Needed: the cross member at the foot of a pallet stacker's mast, which joins mast, legs and chassis. In mm, x runs from the steering axis toward the forks, y from the centre line, z from the floor.

- Behind it: a chassis wall with its face at x 200.
- On top: two mast channels, at x 205 to 315 and y ±255 to ±300.
- In front: two legs, 114 wide, centred at y ±195, starting at x 315, z 18 to 78. Each brings in a bending moment of 5.4 kN m.
- Two lift cylinders stand at x 240, y ±152, on 16 spigots 15 long. Each presses down with up to 10 kN.
- A scanner (two M5, at x 239, y -33 and x 305, y 33), a wire encoder (two M5, at x 226 and 302, y -76) and a cable reel (two M5, at x 229 and 305, y 64) stand on top.
- Each end offers an M10 thread for a lashing eye.
- The rollers of the moving carriage and of the inner mast come down to z 77.5, at x 260. The rest of the carriage stays above z 82 up to x 320; ahead of that it comes lower.
- 300 a year.

The legs' moment enters at y 195 and leaves through the mast channels at about 277, so the bar between them is twisted. That sets its thickness.

As a solid bar of 115 x 50, taking the twist alone, it sees 5.4 kN m/(0.25 x 115 x 50²) = 75 MPa of shear. A 30 plate would see about 190, close to the 199 at which S355 of that thickness yields in shear. So it is 50 thick, flame-cut from S355 plate, then drilled and tapped. It is powder-coated after welding.

It fills the depth from the wall at x 200 to 315, level with the channels' front. At 630 long it stands 15 beyond each channel, a ledge for the weld.

The cylinders' spigots drop into 16.5 holes. The equipment on top gets blind M5 threads 12 deep, and each end a blind M10, 18 deep.

CAD program (build123d, mm):

```python
"""Sill. Its underside is at z 0 here, 25 above the floor; x and y are the truck's."""

from build123d import *

SIDES = (-1, 1)
PITCH = {3: 0.5, 4: 0.7, 5: 0.8, 6: 1, 8: 1.25, 10: 1.5, 12: 1.75}  # metric coarse threads
BULK_X, BULK_T = 188, 12
SILL_T = 50
SILL_END = 315
SILL_HALF = 315
SILL_SCREW_X = 256
BACK_X = BULK_X + BULK_T
MAIN_X = 240
MAIN_Y = 152
WIRE_AT, REEL_AT, WIRE_HOLES = (264, -76), (267, 64), 76  # height encoder and cable reel
LIDARS, LIDAR_HOLES = [(-174, -160), (-174, 160), (272, 0)], 66
CUT = Mode.SUBTRACT
ON_FLOOR = (Align.CENTER, Align.CENTER, Align.MIN)


def two(dx, dy, at=(0, 0)):
    return [(at[0] + s * dx / 2, at[1] + s * dy / 2) for s in SIDES]


def outline(points, plane=Plane.XY):
    """A closed sketch; a third number rounds that corner."""
    with BuildSketch(plane, mode=Mode.PRIVATE) as sketch:
        turn = sum(a[0] * b[1] - a[1] * b[0] for a, b in zip(points, points[1:] + points[:1]))
        Polygon(*[p[:2] for p in (points if turn > 0 else points[::-1])], align=None)
        for x, y, r in (p for p in points if len(p) == 3):
            fillet(sketch.vertices().sort_by_distance((x, y, 0))[0], r)
    return sketch.sketch


def block(x0, x1, y0, y1, z0, z1, r=0, mode=Mode.ADD):
    corners = [(x, y, r) if r else (x, y) for x, y in ((x0, y0), (x1, y0), (x1, y1), (x0, y1))]
    extrude(outline(corners, Plane.XY.offset(z0)), z1 - z0, mode=mode)


def rod(d, z0, z1, spots=((0, 0),), plane=Plane.XY, mode=Mode.ADD):
    with Locations(*[plane.location * Pos(x, y, z0) for x, y in spots]):
        Cylinder(d / 2, z1 - z0, align=ON_FLOOR, mode=mode)


def holes(d, z0, z1, spots=((0, 0),), plane=Plane.XY):
    rod(d, z0, z1, spots, plane, CUT)


def blind_taps(d, depth, plane, spots=((0, 0),)):
    """Tapped holes into the face on that plane, drilled three pitches deeper."""
    holes(d, -depth, 0, spots, plane)
    holes(d - PITCH[d], -depth - 3 * PITCH[d], 0, spots, plane)


def facing(side, x, y, z):
    """z points to that side of the truck."""
    return Plane((x, y, z), (1, 0, 0), (0, side, 0)).location


with BuildPart() as sill:
    block(BACK_X, SILL_END, -SILL_HALF, SILL_HALF, 0, SILL_T)
    holes(16.5, 0, SILL_T, two(0, 2 * MAIN_Y, (MAIN_X, 0)))  # cylinder feet
    blind_taps(5, 12, Plane.XY.offset(SILL_T), two(LIDAR_HOLES, LIDAR_HOLES, LIDARS[2]) + two(WIRE_HOLES, 0, WIRE_AT) + two(WIRE_HOLES, 0, REEL_AT))
    for s in SIDES:  # for lashing eyes; a screw closes each
        blind_taps(10, 18, Plane(facing(s, SILL_SCREW_X, s * SILL_HALF, SILL_T / 2)))

result = sill.part
```
